Where a brass fitting screws into the 18 mm neck of an aluminium gas trap, its shoulder, 15 mm across and 1.5 mm high, seats metal to metal on the neck's face with 9 kN. Above the shoulder the fitting widens to a 17.26 mm collar, which leaves an open groove over bare, unanodised metal; this part closes the groove against dirt and wash water without lifting the shoulder off its seat. Gas is sealed elsewhere. The joint is baked once at 150 °C with the part in it, and 6,000 are needed a year.

PTFE stands the 150 °C bake and gives off next to nothing. It also creeps under load, which is harmless here, because the ring has neither gas nor torque to hold.

The bore is 15.1 mm, so it slips over the 15 mm shoulder. The outside is 18 mm, flush with the neck.

Thickness decides whether it works. At 1.59 mm it is 0.09 mm more than the groove, so the collar nips it as the fitting is tightened. Whether it stays snug after the bake is to be tested. The collar covers 55 mm² of it; even if the PTFE pushed back with 20 MPa, that would take 1.1 kN of the 9 kN, and the shoulder still seats.

Rings are turned from PTFE tube and sliced off, which needs no mould.

CAD program (build123d, mm):

```python
"""Seal ring."""

from build123d import *

NECK_D = 18
STEP_D = 15
SEAL_T = 1.59  # the white 1/16 inch ring round that shoulder covers the neck's bare face; it holds no pressure and no torque
SEAL_BORE = STEP_D + 0.1

with BuildPart() as ring:
    with BuildSketch():
        Circle(NECK_D / 2)
    extrude(amount=SEAL_T)
    Hole(SEAL_BORE / 2)

result = ring.part
```
